This is one branch of a motor's delta winding, with three such branches in parallel to a phase; 3,600 are needed a year. It puts four coils in series on a 36-tooth core, 30 mm long, on the teeth at 0, 10, 60 and 70 degrees, with the second and third wound in reverse. Coated teeth are 4.4 mm wide, with room for wire from radius 51.0 to 63.4 and a slot mouth of 2.7 mm.

The branch carries 11 A steadily and 25 A for a minute, in a stream of air, and needs about 47 turns for the motor's speed. Its ends must leave the coils 6.4 mm in front of the core, at radii of 47.2 and 56.6 mm, and run on uncut as tails, round the front of the core to crimped splices. The two tails of a branch take 0.33 to 0.55 m of wire together, depending on its place round the core. Behind the core there is 10 mm of room.

Every joint inside a shaking motor is a place to fail, so the whole branch is one unbroken length of enamelled copper. A flyer lays it directly on the teeth. A single 1.2 mm strand, 1.3 mm over its enamel, passes the 2.7 mm mouth easily and is quicker to wind than a bundle.

Nine turns run outward along each tooth at 1.32 mm pitch and three come back on top, nested between the wires below. The first and last coils each lack half a turn, which brings both ends out in front and makes 47 turns in all.

The link between the two pairs of coils crosses behind the core, 7.3 mm from its end. The length is 3.9 m as modelled and up to 4.45 m with the tails, so resistance is at most 0.0172 × 4.45 / 1.13 = 68 mΩ and the steady loss is 11² × 0.068 = 8 W cold.

The model, in FreeCAD:

```python
"""Winding U, drawn without its tails. The core stands from z = 20 to its front at z = 50."""

from math import cos, hypot, sqrt, tan
import FreeCAD as App
import Part
from FreeCAD import Vector

SLOTS = 36
CORE_L = 30
CORE_Z = 20
CORE_TOP = CORE_Z + CORE_L
TOOTH_W = 4
COAT_T = 0.2  # to 0.3, which leaves a slot's mouth 2.5 wide
WIRE_D, ENAMEL_D, WIRE_PITCH = 1.2, 1.3, 1.32  # grade 2 enamel at its thickest
FIRST_TURN_R, INNER_TURNS, OUTER_TURNS = 51.8, 9, 3  # the wire still passes between the second layers of two coils
LEG = TOOTH_W / 2 + COAT_T + ENAMEL_D / 2  # from a tooth's middle to the wire beside it
NEST = sqrt(ENAMEL_D ** 2 - WIRE_PITCH ** 2 / 4)  # from layer to layer
CROSSING, END_R = 1.45, 1.5  # from wire to wire where they cross; bends in the links and ends
PHASES = "UVW"
COILS = [(0, 1), (1, -1), (6, -1), (7, 1)]  # tooth and sense
LINK_Z = 12.7
TAIL_Z = 56.4
TAIL_UNDER = 53.3
TAIL_PITCH = 4.7


def lane_radius(terminal):
    return hypot(FIRST_TURN_R, LEG) + (terminal % len(PHASES) - 1) * TAIL_PITCH


def branch_legs():
    """Each pass through a slot, as (tooth, layer, place). The flyer lays out and back; the first and last coil lack half a turn."""
    turns = [(0, k) for k in range(INNER_TURNS)] + [(1, INNER_TURNS - 1.5 - k) for k in range(OUTER_TURNS)]
    return [(tooth, layer, App.Rotation(Vector(0, 0, 1), tooth * 360 / SLOTS).multVec(
                Vector(FIRST_TURN_R + k * WIRE_PITCH, side * (LEG + layer * NEST), 0)))
            for tooth, sense in COILS for layer, k in turns for side in (sense, -sense)][1:-1]


def at_height(place, z):
    return Vector(place.x, place.y, z)


def bent_wire(corners):
    """Straights and arcs through (point, bend radius), from the first point to the last."""
    points, arcs = [point for point, _ in corners], []
    for before, (corner, radius), after in zip(points, corners[1:], points[2:]):
        first, then = (corner - before).normalize(), (after - corner).normalize()
        half = first.getAngle(then) / 2
        reach = radius * tan(half)
        start, end = corner - first * reach, corner + then * reach
        if arcs and (start - arcs[-1][2]).Length < 0.01:  # two quarter bends make one half turn
            arcs[-1] = (arcs[-1][0], start, end)
        else:
            middle = corner + (then - first).normalize() * (radius / cos(half) - radius)
            arcs.append((start, middle, end))

    here, edges = points[0], []
    for start, middle, end in arcs:
        edges.append(Part.LineSegment(here, start).toShape())
        edges.append(Part.Arc(start, middle, end).toShape())
        here = end
    return Part.Wire([*edges, Part.LineSegment(here, points[-1]).toShape()])


def winding_path(phase):
    """One branch, from its own terminal's tail to that of the phase before. Its ends lie in front, its links behind."""
    legs = branch_legs()

    def wire_end(place, terminal):
        lane = place * (lane_radius(terminal) / place.Length)
        bends = int((lane - place).Length / END_R)  # two take it under the other lanes
        return [*[(at_height(p, TAIL_UNDER), END_R) for p in [place, lane][:bends]], (at_height(lane, TAIL_Z), 0)]

    corners = wire_end(legs[0][2], phase)[::-1]
    for k, ((tooth, layer, a), (next_tooth, next_layer, b)) in enumerate(zip(legs, legs[1:])):
        radius = (b - a).Length / 2
        if k % 2:  # in front, the layers nest
            crown = CORE_TOP + COAT_T + radius
        elif next_tooth == tooth:  # behind, the wire climbs over the first layer, and the second layer over that
            crown = CORE_Z - COAT_T - LEG - (layer + next_layer) * CROSSING
        else:  # on to the next coil
            crown, radius = CORE_Z - COAT_T - LEG - CROSSING if next_tooth == tooth + 1 else LINK_Z, END_R
        corners += [(at_height(p, crown), radius) for p in (a, b)]
    return bent_wire(corners + wire_end(legs[-1][2], phase - 1)), corners[0][0]


phase = 0

path, start = winding_path(phase)
profile = Part.Wire([Part.Circle(start, Vector(0, 0, -1), WIRE_D / 2).toShape()])
branch = path.makePipeShell([profile], True, False)

result = branch
Part.show(result)
```
